- Job: stop a thin toothed sleeve from turning, in a strain wave gear, while its rear end stays round.
- Datum: the floor of the housing's seat, z = 0, in mm.
- Seat: bore 56, 5 deep, with four diagonal recesses 6.5 wide that reach radius 30.5.
- Sleeve: 178 outward teeth on a 44.4 pitch circle, 0.36 thick there, straight flanks at 30 degrees, tips on 44.76, roots on 43.8, bore 40.4. Its rear end lies at z = 1.3 and must not creep more than 0.3 rearward.
- Four motor screws on a 31 square, on the same diagonals; heads 5.5 across, up to z = 0.6. They must come out with this part in place.
- A carrier of diameter 39 turns inside; the output turns from z = 5.6.
- Torque: 3 N m peak. Greased.
- Quantity: 50 a year.

Gaps 0.42 mm wide on the pitch circle leave teeth only 0.36 mm thick, less than a common 0.4 mm nozzle lays, so the ring is printed in tough resin with the teeth upright. The gap leaves 0.03 mm a flank on the sleeve's 0.36 mm teeth.

The teeth are 4 mm long and end on a 1 mm ledge with a 42 mm bore. It catches the sleeve's end face and clears the carrier. A sloping mouth leads the sleeve in.

Outside, 55.8 mm leaves 0.1 mm a side for epoxy. At 3 N m the bond carries 3000/27.9 = 108 N over about 600 mm² of round wall, or 0.18 MPa. Four lugs, 6 mm wide, still stop the ring if the bond lets go.

Round each motor screw a 6.4 mm notch runs right through, so head and key pass. The notches take nearly a fifth of the teeth, which the load can spare as the rest engage all round.

The part in CadQuery (millimetres):

```python
"""Fixed ring."""

from math import cos, radians, sin, tan
import cadquery as cq

FLOOR_Z = 5  # the seat's floor, from the motor's flange; the part itself is drawn with this floor at z = 0
HEAD_ROOM = 6.4  # round the motor screws' heads
LEAD_IN = 0.5
EDGE_BREAK = 0.3
GLUE_PLAY = 0.2  # of the bonded seats, on the diameter
MODULE = 0.25
OUTPUT_TEETH = 180
FLEX_TEETH = OUTPUT_TEETH - 2  # the fixed ring has as many
WAVE = 0.3  # of the rollers' oval, each way
FLANK_ANGLE = 30
ADDENDUM = 0.18  # the tips pass each other at the short axis
DEDENDUM = 0.3
FIXED_GAP = 0.42
FIXED_FACE = 4
LEDGE_D, LEDGE_T = 42, 1
RING_D = 56  # seat of the fixed ring
LUGS, LUG_W, LUG_R = 4, 6, 30  # key the fixed ring in the housing
RING_PITCH_R = MODULE * OUTPUT_TEETH / 2
FLEX_PITCH_R = RING_PITCH_R - WAVE  # meets the output's pitch circle at the wave's crests
MOTOR_PITCH = 31
RING_TOP_Z = FLOOR_Z + LEDGE_T + FIXED_FACE


def polar(radius, angle, across=0.0):
    """The point at this radius and angle, moved square to the radius by across."""
    a = radians(angle)
    return radius * cos(a) - across * sin(a), radius * sin(a) + across * cos(a)


def toothing(teeth, pitch_r, width, below, above):
    """Outline of outward teeth, or of a ring's gaps, that are this wide on their pitch circle; the first lies on the x axis."""
    slope = tan(radians(FLANK_ANGLE))
    corners = [(h, side * (width / 2 - h * slope)) for h, side in ((-below, -1), (above, -1), (above, 1), (-below, 1))]
    return [polar(pitch_r + h, 360 * k / teeth, across) for k in range(teeth) for h, across in corners]


MOTOR_SCREW_CENTRES = [(x * MOTOR_PITCH / 2, y * MOTOR_PITCH / 2) for x, y in ((1, 1), (-1, 1), (-1, -1), (1, -1))]

height, root_r = RING_TOP_Z - FLOOR_Z, FLEX_PITCH_R + DEDENDUM
lugs = (
    cq.Workplane("XY")
    .polarArray(LUG_R * 3 / 4, 45, 360, LUGS)
    .rect(LUG_R / 2, LUG_W)
    .extrude(height)
)
ring = (
    cq.Workplane("XY")
    .circle((RING_D - GLUE_PLAY) / 2)
    .extrude(height)
    .union(lugs)
    .faces("<Z")
    .edges()
    .chamfer(LEAD_IN)
    .faces(">Z")
    .workplane(origin=(0, 0, 0))
    .hole(LEDGE_D)
)

# Mouth, then the teeth down to the ledge
mouth_depth = LEAD_IN + EDGE_BREAK
mouth = cq.Solid.makeCone(root_r - LEAD_IN, root_r + EDGE_BREAK, mouth_depth, pnt=cq.Vector(0, 0, height - mouth_depth))
teeth = (
    cq.Workplane("XY")
    .workplane(offset=height - FIXED_FACE)
    .polyline(toothing(FLEX_TEETH, FLEX_PITCH_R, FIXED_GAP, ADDENDUM, DEDENDUM))
    .close()
    .extrude(FIXED_FACE)
)
ring = ring.cut(cq.Workplane(obj=mouth)).cut(teeth)

# Notches round the motor screws, which come out with the ring in place
ring = (
    ring.faces(">Z")
    .workplane(origin=(0, 0, 0))
    .pushPoints(MOTOR_SCREW_CENTRES)
    .hole(HEAD_ROOM)
)

result = ring
```
